Please design the lid that closes the rear of a robot joint over its electronics. Technicians take it off to change the board, so it must come away without harm even when the seal sticks.

The joint's barrel is 160 mm across and the lid continues it. Take the barrel's rear shoulder as z = 0. From there a neck 154 mm across rises 6.5 mm into the lid. It has a 2 mm O-ring in a groove of 151.4 mm root diameter, centred at z = 3.1. Four pillars with M3 threads, 6 mm deep, stand on an 88 mm circle at 45°, their tops at z = 4.1. Nothing else rises past the shoulder.

It sees knocks, dust and splashes (IP54), but no working load. We need 800 a year.

A shallow round lid with screw seats inside is one shot in a plain two-plate mould, and 800 a year keep that mould in use. PC-ABS stands knocks and needs no paint.

The wall is 2.6 mm and the lid ends 18 mm past the shoulder, with a rounded edge. The sides have 1° of draft. The rim stops 0.8 mm short of the barrel, so the screws pull the lid onto the pillars and not onto the rim.

Four cups reach down to the pillars. Each has a 2.6 mm floor under its screw, so an M3 x 8 enters the thread by 5.4 mm and its head lies deep in the well. Splashes can stand in the wells, and the 3.4 mm screw holes lead to the electronics, so the screws must be self-sealing ones with an O-ring under the head; plain ones would miss IP54.

The bore leaves the O-ring about 1.65 mm of room, which squeezes the 2 mm cord by a sixth. A lead-in at the mouth lets the cord slide in without being cut. Two notches in the rim, 8 mm wide, take a screwdriver's blade to lift the lid off.

CAD program (build123d, mm):

```python
"""Large cover."""

import math
from build123d import *

class Sizes:
    """A set of named sizes."""

    def __init__(self, **sizes):
        self.__dict__.update(sizes)


JOINT_GAP = 1  # between a housing and the link that turns against it
CLEAR = {2: 2.4, 3: 3.4, 4: 4.5, 5: 5.5, 6: 6.6, 8: 9}  # clearance holes
SOCKET_L = Sizes(outer=150, bore=134, spigot=18, inner=113, m=6, screw=16, count=12, lip=2, band=17, band_t=1.5)
GEAR_32 = Sizes(size=32, od=147, flange=11, pcd=132, m=5, body=115, depth=32.5, out=25, input=39.5, bore=36, shaft=44, out_d=97, out_pcd=72,
                in_d=54, in_pcd=45, in_m=4, series="high-torque ", ratio=120, rated=178, mean=281, peak=459, grams=(3060, 900, 400))
EFFICIENCY = 0.7
MOTOR_100 = Sizes(od=100, stack=20, ends=6, gap_d=75, bore=62, rim=2.5, slots=24, poles=28, torque=3.2, per_amp=0.143, lead=5, lead_r=44, way=(13, 10), grams=(339, 270, 224))
BRAKE_3 = Sizes(od=80, length=21, pcd=72, screw=25, torque=3, watts=8, grams=(430, 55))
RING_WIDTH = 4
RING_HUB = Sizes(long=4, wall=2.5, m=2.5, screw=3)  # of a motor's ring, with a set screw on one of the shaft's flats
RING_FOOT = 0.5  # under an output ring, which bears on its bearing's inner ring alone
HUB = 4
PLATE_T, BOARD_T = 4, 1.6  # an end shield's plate, as wide as its bearing; servo board
SHIELD_L = Sizes(d=95, bore=82, high=30, window=30, rib=(6, 50), rib_x=-35.5, anchor_x=51.5, screw=40, bearing=(20, 27, PLATE_T), code=6704, nut=(24, 3), pitch=1)
BOARD_PILLAR = 12
NECK_PLAY = 0.4
COVER_GAP, COVER_DRAFT, COVER_SEAT, COVER_BLEND = 0.8, 1, 2.6, 1  # seam; degrees; floor under each screw; round its cup
COVER_LEAD = (0.6, 1)
PRY = (8, 0.9)  # two notches in a cover's rim take a screwdriver's blade
BOARD_L = Sizes(name="Large", size="Large", shield=SHIELD_L, d=104, hole=30, pillar_r=44, ring=44, tie_r=20, amps=(21, 35), flats={0: 42, 90: 44, 180: 44}, sockets={
    "port power": ("XT30", 0, 39, -8, 1), "port bus": ("GH4", 0, 42, 8, 1), "motor": ("MR60", 180, 44, 0, 1),
    "tube power": ("XT30", 270, 22.5, -3, -1), "tube bus": ("GH4", 45, 22.5, 0, -1),
    "brake": ("GH2", 90, 44, -13, 1), "output encoder": ("SH6", 90, 44, 0, 1), "motor encoder": ("SH6", 90, 44, 13, 1)})


def module(**sizes):
    """A joint's sizes, with the heights of its stack above the reducer's seat."""
    j = Sizes(**sizes)
    j.face = j.front + JOINT_GAP  # the next link begins this far before the seat
    j.rotor_z = j.gear.input + 1
    j.stator_z = j.rotor_z + 2
    j.hub_z = j.gear.input + j.hub
    j.wall_z = j.back - j.rear_wall
    j.plate_z = j.back + j.board.shield.high
    j.motor_ring_z = j.plate_z - 0.5 - RING_WIDTH - RING_HUB.long
    j.output_ring_z = j.plate_z + PLATE_T
    j.nut_z = j.output_ring_z + RING_FOOT + RING_WIDTH
    j.board_z = j.plate_z + PLATE_T + BOARD_PILLAR
    j.boss_z = j.board_z + BOARD_T + j.pillar
    j.tube_from, j.tube_to = -j.gear.out - j.web - HUB, j.nut_z + j.board.shield.nut[1] + 1
    j.tail, j.ring_bore, j.flats, j.tube_seat = j.bearing[0] - 0.2, j.bearing[0] - 1, j.bearing[0] - 1.2, j.tube - 0.4
    j.neck = j.d - 2 * (j.cover_wall + NECK_PLAY)
    lasting, peak = (amps * j.motor.per_amp for amps in j.board.amps)
    j.rated = min(j.gear.mean, round(min(j.motor.torque, lasting) * j.gear.ratio * EFFICIENCY))
    j.peak = min(j.gear.peak, round(peak * j.gear.ratio * EFFICIENCY))
    return j


LARGE = module(name="Large", d=160, front=23, port_z=74, port=116, socket=SOCKET_L, seam=153, cover=18, skirt=7, edge=26, blend=6,
               wall=5, cover_wall=2.6, collar=145, ring=14, seal=(151, 141, 5), gear=GEAR_32, motor=MOTOR_100, brake=BRAKE_3, board=BOARD_L,
               carrier_flange=5, pilot=121, can=108, back=79.5, rear_wall=9, hub=26, bearing=(25, 37, 7), shaft_bore=21.5, tube=20, tube_wall=1.5,
               tube_stock=25, web=9, gear_screw=25, output_screw=16, pillar=30, run=58, speed=120)


def section(points):
    """Half a section to revolve about z, from corners (radius, height)."""
    with BuildSketch(Plane.XZ) as sketch:
        with BuildLine():
            Polyline(*points, close=True)
        make_face()
    return sketch.sketch


def polar(r, angle):
    return r * math.cos(math.radians(angle)), r * math.sin(math.radians(angle))


def circle_of(pcd, count, start=0):
    return [polar(pcd / 2, start + 360 * k / count) for k in range(count)]


def pillar_points(board):
    return circle_of(2 * board.pillar_r, 4, 45)


def cover_section(j, wall=0, low=COVER_GAP):
    """Half the cover's section, or of the room in it; z = 0 is the housing's seam."""
    r = j.d / 2 - wall
    lean = math.tan(math.radians(COVER_DRAFT))
    side, crown = (r - j.skirt * lean, j.skirt), (j.d / 2 - j.edge, j.cover - wall)
    with BuildSketch(Plane.XZ) as half:
        with BuildLine():
            Bezier(side, (side[0] - (crown[1] - side[1]) * 0.56 * lean, side[1] + (crown[1] - side[1]) * 0.56), (crown[0] + (side[0] - crown[0]) * 0.56, crown[1]), crown)
            Polyline(crown, (0, crown[1]), (0, low), (r - low * lean, low), side)
        make_face()
    return half.sketch


def cover_bosses(j):
    """The four cups that reach down to the pillars, and the wells and holes in them."""
    floor, lean = j.boss_z - j.seam, math.tan(math.radians(COVER_DRAFT))
    high = j.cover - floor
    cups, wells = [], []
    for x, y in pillar_points(j.board):
        cups.append(Solid.make_cone(5.2, 5.2 + high * lean, high, Plane((x, y, floor))))
        well = Solid.make_cone(3.5, 3.5 + high * lean, high, Plane((x, y, floor + COVER_SEAT)))
        well = well.fillet(COVER_BLEND * 0.6, well.edges().sort_by(Axis.Z)[:1])
        wells.append(well.fuse(Solid.make_cylinder(CLEAR[3] / 2, COVER_SEAT, Plane((x, y, floor)))))
    return cups, wells


def cover_room(j, low=-1):
    r, (wide, long) = j.d / 2 - j.cover_wall, COVER_LEAD
    with BuildPart() as room:
        revolve(cover_section(j, j.cover_wall, low), Axis.Z)
        add(cover_bosses(j)[0], mode=Mode.SUBTRACT)
        fillet(room.edges(Select.NEW), COVER_BLEND)
        revolve(section([(r - wide, COVER_GAP), (r + wide, COVER_GAP), (r - wide, COVER_GAP + 2 * long)]), Axis.Z)
    return room.part


def pry_notches(j):
    with BuildPart() as notches:
        with BuildSketch(Plane.XZ):
            with Locations((0, COVER_GAP)):
                Trapezoid(*PRY, 70, align=(Align.CENTER, Align.MIN))
        extrude(amount=j.d, both=True)
        revolve(cover_section(j), Axis.Z, mode=Mode.INTERSECT)
    return notches.part


j = LARGE

with BuildPart() as cover:
    revolve(cover_section(j), Axis.Z)
    add(cover_room(j), mode=Mode.SUBTRACT)
    add(cover_bosses(j)[1], mode=Mode.SUBTRACT)
    add(pry_notches(j), mode=Mode.SUBTRACT)

result = cover.part
```
